When someone tugs the cable of a fibre splice box, its strength yarn has to take 100 N before the glass does. This piece clamps the yarn to the drawer's steel pan. From the midpoint on the pan's top, two M3 threads lie 9 mm to each side, in collars 4 mm in diameter that stand 1.1 mm up. The yarn runs between them, at right angles to the line of screws, and the pull acts along it. The screws are M3 x 4 with 5.6 mm heads, and may stand out no more than 1 mm below the 1.0 mm pan. There is room for 40 x 18 mm about the midpoint, the 18 along the yarn, as a tie bridge in the pan can begin 9 mm in front of it. Two go in each box, 8,000 a year, indoors.

Yarn gripped on both faces at a friction of about 0.2 needs 100 / (2 x 0.2) = 250 N of clamping. At mid-span between screws 18 mm apart, that bends the strap with 1.1 N·m. A section of 10 x 2.5 mm sees about 108 MPa, below the 140 MPa yield of DC01; 1.5 mm sheet would see 300 and bow away from the yarn.

So it is a flat steel strap, 28 x 10 x 2.5, laser-cut and zinc plated. Tumbling takes off the sharp edges that could cut the yarn, and the corners are rounded to 2 mm.

The holes are 4.3 mm and drop over the 4 mm collars, so the pull goes into the collars and not sideways into the screws. A 4 mm screw through 2.5 mm of strap fills the whole thread and stands 0.5 mm out below. Yarn up to that thickness can lie under the strap without losing thread.

CAD program (CadQuery, mm):

```python
"""Strain relief."""

import cadquery as cq

CORNER_R = 2
STRAP_PITCH = 18
STRAP_L, STRAP_W, STRAP_T, STRAP_HOLE = 28, 10, 2.5, 4.3

result = (
    cq.Workplane("XY")
    .box(STRAP_L, STRAP_W, STRAP_T, centered=(True, True, False))
    .edges("|Z")
    .fillet(CORNER_R)
    .faces(">Z")
    .workplane(origin=(0, 0, STRAP_T))
    .pushPoints([(-STRAP_PITCH / 2, 0), (STRAP_PITCH / 2, 0)])
    .hole(STRAP_HOLE)
)
```
